Belt: T5, up to 40 mm wide, moving 120 mm per turn, its middle 24 mm ahead of a shoulder on the motor shaft. It pulls 980 N and transmits 14.3 N m at peak, in both directions.

Measured forward from that shoulder, the shaft is 22 h6. A 6 x 6 x 32 key is centred at 19.5, its top 13.5 mm from the axis. The shoulder is 25 mm across. A clamp plate with a 27 mm hub presses on the pulley at 45.1. A shaft seal, 40 mm across, begins 2.5 mm behind the shoulder and must not be touched, even if someone fits the pulley the wrong way round.

Two flat guide rings keep the belt on: 44.5 mm outside, 32.06 bore, 1.2 thick. The pulley has to hold them for good. Our shop has gear hobs but none for belt teeth. Make 6,000 a year.

120 mm per turn at 5 mm pitch is 24 teeth. With no belt hob, a module 1.5 gear hob cuts grooves 2.1 mm deep and 3.3 mm wide on a 37.35 mm outside. It must have a pressure angle of 25°, not the usual 20°, and make two passes, the second shifted 0.6 mm along the hob's axis: one pass leaves the grooves only 2.7 mm wide, too tight for the belt's teeth. The tips are rounded to 0.6 mm, since the belt's roots bear on them. The flanks are involute, so belt wear needs a test.

C45 bar suits turning, hobbing and broaching, and lets the rims be rolled over the guides. Each lip grows to 33.2 mm, past the guide's 32.06 mm bore. The toothed width is 41 mm, half a millimetre free on each side of the belt.

The rear hub is 30 mm across, enough to stay a closed ring with 0.9 mm over the keyway's corners. In front, the clamp plate's hub enters a pocket 27.4 mm wide and only 1.4 mm deep. Put on backward, the pulley still stops on the shoulder, 1.1 mm short of the seal.

The model, in build123d:

```python
"""Pulley. The pulley, with its rims rolled over the belt guides, or before that with the same metal standing straight.

z = 0 is the pulley's front face, 46.5 ahead of the shaft's shoulder, and z rises toward the shoulder.
PULLEY_Z and SHOULDER_Z are counted from the motor's mounting face, which lies 8.5 behind the shoulder.
"""

from math import acos, cos, degrees, hypot, pi, radians, sin, tan
from build123d import *

LEAD_IN, EDGE_BREAK = 0.5, 0.3
SHOULDER_Z = -8.5
KEY_W = 6
HUB_KEYWAY = 13.8
PULLEY_Z, TEETH, PULLEY_D, TEETH_W = -55, 24, 37.35, 41
PULLEY_L = SHOULDER_Z - PULLEY_Z
HOB_MODULE, HOB_ANGLE, HOB_SHIFT, HOB_BACKLASH = 1.5, 25, 0.3, 0.6  # grooves 2.1 deep and 3.3 wide
TIP_ROUND, ROOT_ROUND = 0.6, 0.3  # the tip radius of DIN 7721, on which the belt's tooth roots bear
PULLEY_BORE, PULLEY_HUB_D = 22.01, 30  # the hub stays a closed ring over the keyway
POCKET_D, POCKET_DEPTH = 27.4, 1.4  # so shallow that a pulley put on backward still stops on the shoulder, 1.1 short of the seal
GUIDE_T = 1.2
GUIDE_SEAT_D = 32
LIP_D = 33.2
LIP_T = 0.8
FRONT_RIM_PROUD, REAR_RIM_PROUD = 0.3, 0.5  # the metal that is rolled out into each lip


def polar(r, angle):
    return r * cos(radians(angle)), r * sin(radians(angle))


def section(points, round_at=(), radius=0):
    """Half a turned section from (r, z) points, with the corners in round_at rounded."""
    with BuildSketch(Plane.XZ) as half:
        with BuildLine():
            Polyline(*points, close=True)
        make_face()
        if round_at:
            fillet([v for v in half.vertices() if any(abs(v.X - r) + abs(v.Y - z) < 1e-6 for r, z in round_at)], radius)
    return half.sketch


def pulley_teeth():
    """The toothed section, with the involute flanks that the hob leaves and rounded tips."""
    pitch_r, angle = HOB_MODULE * TEETH / 2, radians(HOB_ANGLE)
    root, tip = pitch_r - (1.25 - HOB_SHIFT) * HOB_MODULE, PULLEY_D / 2 + 0.3
    space = pi * HOB_MODULE / 2 - 2 * HOB_SHIFT * HOB_MODULE * tan(angle) + HOB_BACKLASH

    def flank(r, side):
        turn = acos(pitch_r * cos(angle) / r)
        return polar(r, side * degrees(space / 2 / pitch_r + tan(turn) - turn - tan(angle) + angle))

    with BuildSketch() as one:
        with BuildLine():
            for side in (-1, 1):
                ThreePointArc(*[flank(r, side) for r in (root, (root + tip) / 2, tip)])
            ThreePointArc(flank(root, -1), (root, 0), flank(root, 1))
            Line(flank(tip, -1), flank(tip, 1))
        make_face()
        fillet(one.vertices().sort_by(Axis.X)[:2], ROOT_ROUND)
    with BuildSketch() as teeth:
        Circle(PULLEY_D / 2)
        with PolarLocations(0, TEETH, 180 / TEETH):
            add(one.sketch, mode=Mode.SUBTRACT)
        fillet([v for v in teeth.vertices() if hypot(v.X, v.Y) > PULLEY_D / 2 - 1e-4 and abs(v.Y) > 1e-4], TIP_ROUND)
    return teeth.sketch


TEETH_Z = (LIP_T + GUIDE_T, LIP_T + GUIDE_T + TEETH_W)
rolled = True

seat, bore, pocket, hub = GUIDE_SEAT_D / 2, PULLEY_BORE / 2, POCKET_D / 2, PULLEY_HUB_D / 2
end = TEETH_Z[1] + GUIDE_T + LIP_T
if rolled:
    front = [(pocket + LEAD_IN, 0), (LIP_D / 2, 0), (LIP_D / 2, LIP_T), (seat, LIP_T)]
    rear = [(seat, end - LIP_T), (LIP_D / 2, end - LIP_T), (LIP_D / 2, end), (hub, end)]
else:
    front = [(pocket + LEAD_IN, 0), (pocket + LEAD_IN, -FRONT_RIM_PROUD), (seat, -FRONT_RIM_PROUD)]
    rear = [(seat, end + REAR_RIM_PROUD), (hub, end + REAR_RIM_PROUD)]
with BuildPart() as pulley:
    revolve(section([*front, *rear, (hub, PULLEY_L),
                     (bore + EDGE_BREAK, PULLEY_L), (bore, PULLEY_L - EDGE_BREAK), (bore, POCKET_DEPTH), (pocket, POCKET_DEPTH), (pocket, LEAD_IN)]), Axis.Z)
    with BuildSketch(Plane.XY.offset(TEETH_Z[0])):
        add(pulley_teeth())
        Circle(seat, mode=Mode.SUBTRACT)
    extrude(amount=TEETH_W)
    with BuildSketch():
        Rectangle(HUB_KEYWAY, KEY_W, align=(Align.MIN, Align.CENTER))
    extrude(amount=PULLEY_L, mode=Mode.SUBTRACT)

result = pulley.part
```
